- Extends the steel finger of an air gripper so that it can take hold of a rib on a warm moulding. It carries a soft facing, bonded on.
- Datum: the finger's inner face (Y = 0, outward positive) and its tip (Z = 0).
- Finger: 8 mm wide, 5 mm thick, straight for 14.8 mm below the tip. The tip's two side corners are chamfered 0.8 mm. Two M3 threads run through it along Y, at Z = -4 and -11.
- The facing needs a flat of at least 25 x 25 mm in the plane Y = 0, beyond the tip.
- The rib stands in a pocket. Outward of Y = 0 there is 3.5 mm at the far end, widening to 11 mm 25 mm nearer the finger. Beside the finger, 18 mm is free.
- Grip force 24 N, at most 37 N, near the middle of the facing.
- 800 a year.

The pocket asks for a wedge. The blade is 30 mm wide and 29 mm long, 9 mm thick near the finger and tapering to 2.2 mm at the end, with the outer corner rounded.

Below it a 12 mm stem lies over the finger's outer side. A channel 8.1 mm wide fits the 8 mm finger with 0.1 mm of play, so the jaw can't twist on its two screws. The stem's cheeks cover half the finger's thickness. The blade starts 0.5 mm beyond the finger's tip, so the jaw seats only on the finger's back.

The wall under the screw heads is 4 mm. At the upper screw hole 37 N x 19 mm bends a section 8.6 x 4 mm, or 23 mm³. That gives 31 MPa without counting the cheeks, so 6061-T6 is ample and keeps the moving mass low.

It is milled: taper and shoulders from the two sides, then channel and holes. The aluminium stays bare.

CAD program (build123d, mm):

```python
"""Jaw. Y = 0 is the finger's inner face; Z = 0 is the start of the blade, 0.5 mm beyond the finger's tip."""

import math
from build123d import *

CLEARANCE = {3: 3.4, 4: 4.5, 5: 5.5, 6: 6.6}
BODY_L = 42.5
GUIDE_FLOOR = 3
FINGER_T = 5
FINGER_TIP = 67.3
FINGER_HOLE_END, FINGER_HOLE_PITCH = 4, 7
SLIDE_GAP = 0.2
FINGER_Z = BODY_L + GUIDE_FLOOR + SLIDE_GAP
FINGER_H = FINGER_TIP - FINGER_Z
FINGER_HOLES = [FINGER_H - FINGER_HOLE_END - k * FINGER_HOLE_PITCH for k in range(2)]
JAW_W, JAW_H, JAW_T, JAW_TIP, JAW_TIP_R, JAW_KNEE, JAW_GAP = 30, 29, 9, 2.2, 1.5, 4, 0.5
STEM_W, STEM_L, STEM_STEP, STEM_CHANNEL = 12, 15.3, 2.5, 8.1
STEM_R, STEM_CHANNEL_R = 2, 1.6
JAW_Z = FINGER_TIP + JAW_GAP
JAW_HOLES = [FINGER_Z + z - JAW_Z for z in FINGER_HOLES]


def tangents(corners):
    """For each corner (x, y) or (x, y, radius) of a closed outline: where its arc begins and ends, and the radius, negative if it turns right."""
    result = []
    for before, corner, after in zip(corners[-1:] + corners[:-1], corners, corners[1:] + corners[:1]):
        here, radius = Vector(corner[:2]), sum(corner[2:])
        way_in, way_out = (here - Vector(before[:2])).normalized(), (Vector(after[:2]) - here).normalized()
        turn = math.atan2(way_in.cross(way_out).Z, way_in.dot(way_out))
        reach = radius * math.tan(abs(turn) / 2)
        result.append((here - way_in * reach, here + way_out * reach, math.copysign(radius, turn)))
    return result


def rounded_outline(corners):
    arcs = tangents(corners)
    with BuildSketch() as sketch:
        with BuildLine():
            for (start, end, radius), (next_start, _, _) in zip(arcs, arcs[1:] + arcs[:1]):
                if radius:
                    RadiusArc(start, end, -radius)
                if (next_start - end).length > 1e-6:
                    Line(end, next_start)
        make_face()
    return sketch.sketch


def mirrored(half):
    """A symmetric outline from its right half, which runs upward."""
    return half + [(-c[0], *c[1:]) for c in reversed(half)]


def facing(origin, normal):
    return Location(Plane(origin, z_dir=normal))


JAW_SIDE = [(0, -STEM_L), (JAW_T, -STEM_L), (JAW_T, JAW_KNEE), (JAW_TIP, JAW_H, JAW_TIP_R), (0, JAW_H)]
JAW_FRONT = mirrored([(STEM_W / 2, -STEM_L), (STEM_W / 2, 0, STEM_R), (JAW_W / 2, 0), (JAW_W / 2, JAW_H)])

with BuildPart() as jaw:
    with BuildSketch(Plane.YZ):
        add(rounded_outline(JAW_SIDE))
    extrude(amount=JAW_W / 2, both=True)
    with BuildSketch(Plane.XZ):
        add(rounded_outline(JAW_FRONT))
    extrude(amount=-JAW_T, mode=Mode.INTERSECT)
    Box(JAW_W, STEM_STEP, STEM_L, align=(Align.CENTER, Align.MIN, Align.MAX), mode=Mode.SUBTRACT)
    with BuildSketch(Plane.XZ):  # the channel locates it on the finger
        RectangleRounded(STEM_CHANNEL, 2 * STEM_L, STEM_CHANNEL_R, align=(Align.CENTER, Align.MAX))
    extrude(amount=-FINGER_T, mode=Mode.SUBTRACT)
    with Locations(*[facing((0, JAW_T, z), (0, 1, 0)) for z in JAW_HOLES]):
        Hole(CLEARANCE[3] / 2)

result = jaw.part
```
